Design the plate that closes the dead end of an aluminium ladder cable tray. We need 2,000 a year, with no special tooling.

Datum: the sawn rail ends, on the tray's centre line at mid-height.

- **Rails:** webs 2 mm thick, outer faces 78.2 mm either side of centre; some trays are 1 mm wider overall. Outward lips leave 98 mm clear height.
- **Rail holes:** round, 14 mm, 44 mm back from the datum, 35 mm above and below centre.
- **Bolts:** 3/8 in, pushed outward from inside. Square necks are 9.35 to 9.86 mm across flats and 3.18 to 3.7 mm deep from the rail's inner face. They must not spin.
- **Nuts:** serrated, 19 mm across, outside.

It takes 100 N outward or 200 N inward at mid-face without lasting bend. Stay within 10 mm of the rail ends and 200 g. It works outdoors, drains and bonds to the rails.

The plate has to cover the rail ends and reach holes 44 mm behind them, so it is one sheet bent into a U, with its flanges outside the rails. The 157.4 mm gap leaves 1 mm of play and just takes the widest tray.

Bare aluminium 5052-H32 weathers without a coat that would insulate the joint. At 2 mm, rail and flange make 4 mm and contain the deepest neck; 1.5 mm sheet would not. The 200 N push gives at most 200 × 159.4/4 ÷ 64 = 125 MPa, against a yield of about 193 MPa.

Square 10.5 mm holes pass the largest neck and key it; the shallowest, 1.18 mm into the flange, needs a torque test. They sit 12.5 mm from the free edge, so the nut stays 3 mm inside it. The 63 mm flanges hold the rail ends 2.5 mm clear of the 2 mm bend radius. The 96 mm height slips between the lips.

Turret punch and press brake use standard tools.

The model, in build123d:

```python
"""Closure plate. Origin at the foot of the web, in the middle of its outer face; the flanges point to -y."""

from build123d import *

TRAY_WIDTH = 152.4  # inside the rails
RAIL_WEB = 2  # thickness of each rail's web
SIDE_PLAY = 1  # over both rails together; on a wider tray about 10 N springs the flanges 1 apart
SHEET = 2  # 0.080 in: rail and flange together take the whole neck of the bolt
BEND_RADIUS = SHEET
HEIGHT = 96
FLANGE = 63  # from the web's outer face to the free edge
GAP = TRAY_WIDTH + 2 * RAIL_WEB + SIDE_PLAY
WIDTH = GAP + 2 * SHEET
HOLE = 10.5  # across the flats
HOLE_RADIUS = 0.8
HOLE_PITCH = 70
HOLE_TO_END = 12.5  # from the centre to the flange's free edge
HOLE_Y = HOLE_TO_END - FLANGE
HOLE_LEVELS = [(HEIGHT - HOLE_PITCH) / 2, (HEIGHT + HOLE_PITCH) / 2]

with BuildPart() as plate:
    # Web and flanges: the outside shape, less the room for the tray
    with BuildSketch() as section:
        Rectangle(WIDTH, FLANGE, align=(Align.CENTER, Align.MAX))
        with Locations((0, -SHEET)):
            Rectangle(GAP, FLANGE, align=(Align.CENTER, Align.MAX), mode=Mode.SUBTRACT)
        # Bends, of one thickness all round
        fillet(section.vertices().group_by(Axis.Y)[1], BEND_RADIUS)
        fillet(section.vertices().group_by(Axis.Y)[-1], BEND_RADIUS + SHEET)
    extrude(amount=HEIGHT)

    # Square bolt holes, in line through both flanges
    with BuildSketch(Plane.YZ):
        with Locations([(HOLE_Y, z) for z in HOLE_LEVELS]):
            RectangleRounded(HOLE, HOLE, HOLE_RADIUS)
    extrude(amount=WIDTH / 2, both=True, mode=Mode.SUBTRACT)

result = plate.part
```
